One screw is to do five clamping jobs on a small telescope, all in M3 threads tapped straight into ABS.

From the outer face of the plastic to the surface that the tip presses on:
- eyepiece clamp: 6.2 mm;
- diagonal clamp: up to 7.4 mm;
- three aiming screws round a 25 mm finder tube: 7.0 mm, and up to 0.8 mm more when the finder is tipped.

Other needs:
- Turned by fingertips, with a pinch of about 30 N and no tool.
- The head must never bottom on the plastic before the tip clamps.
- It must not strip the plastic threads or dig through a 1.5 mm plastic tube.
- Bright finish that stands dew.
- Five per telescope, 500,000 a year.

At half a million a year, cold heading with rolled thread and knurl beats turning, so the screw is soft heading steel, C10C, nickel-plated.

The deepest job needs 7.0 + 0.8 = 7.8 mm. The shank is 9 mm long, with full thread for 8.2 mm, so the head stays at least 1.2 mm off the plastic everywhere and one length serves all five places.

The head is deliberately small: 6 mm across and 4.5 mm high. A 30 N pinch with a friction of 0.5 gives 0.5 × 30 × 6 mm = 0.09 N m, which is about 150 N at the tip. Over 6 mm of M3 thread that shears the ABS at 150 / (π × 3 × 6) = 2.7 MPa. The tip is flat and the tube round, so it bears only on a strip about 1.1 mm wide and 3 mm long, with 150 / 3.3 = 45 MPa. That is about where ABS yields, so a hard pinch can mark the tube. It doesn't punch through: round the tip, the 1.5 mm wall shears at 150 / (π × 3 × 1.5) = 11 MPa, and ABS bears about 25. A head twice as wide would double the force and could dig into the plastic tube. The head's edges are rounded for the fingers. Wet fingers slip on smooth bright nickel, so the head's side has a rolled knurl: 32 straight ridges about 0.6 mm apart, 0.2 mm deep and 6 mm across the crests.

The part in FreeCAD (millimetres):

```python
"""Thumbscrew."""

import FreeCAD as App
import Part
from FreeCAD import Vector

THUMB_D = 6
THUMB_H = 4.5
THUMB_L = 9
THUMB_THREAD = 3
KNURL_RIDGES = 32  # about 0.6 apart
KNURL_DEPTH = 0.2

r, head = THUMB_THREAD / 2, THUMB_D / 2
axis = Vector(0, 0, 1)


def rim(shape, z):
    """The edges of shape that lie at height z."""
    return [e for e in shape.Edges if all(abs(v.Z - z) < 1e-6 for v in e.Vertexes)]


# the straight knurl's V grooves, which run out on the head's rounded edges
corners = [
    Vector(head + KNURL_DEPTH, 0, THUMB_L),
    Vector(head, KNURL_DEPTH, THUMB_L),
    Vector(head - KNURL_DEPTH, 0, THUMB_L),
    Vector(head, -KNURL_DEPTH, THUMB_L),
]
groove = Part.Face(Part.makePolygon(corners + corners[:1])).extrude(Vector(0, 0, THUMB_H))
grooves = [
    groove.rotated(Vector(0, 0, 0), axis, (i + 0.5) * 360 / KNURL_RIDGES)
    for i in range(KNURL_RIDGES)
]

# turned half a ridge, so that the cylinder's seam falls in a groove
result = Part.makeCylinder(head, THUMB_H, Vector(0, 0, THUMB_L)).rotated(
    Vector(0, 0, 0), axis, 180 / KNURL_RIDGES
)
result = result.makeFillet(0.8, rim(result, THUMB_L + THUMB_H))
result = result.makeFillet(0.3, rim(result, THUMB_L))
result = result.cut(grooves).fuse(Part.makeCylinder(r, THUMB_L))

Part.show(result)
```
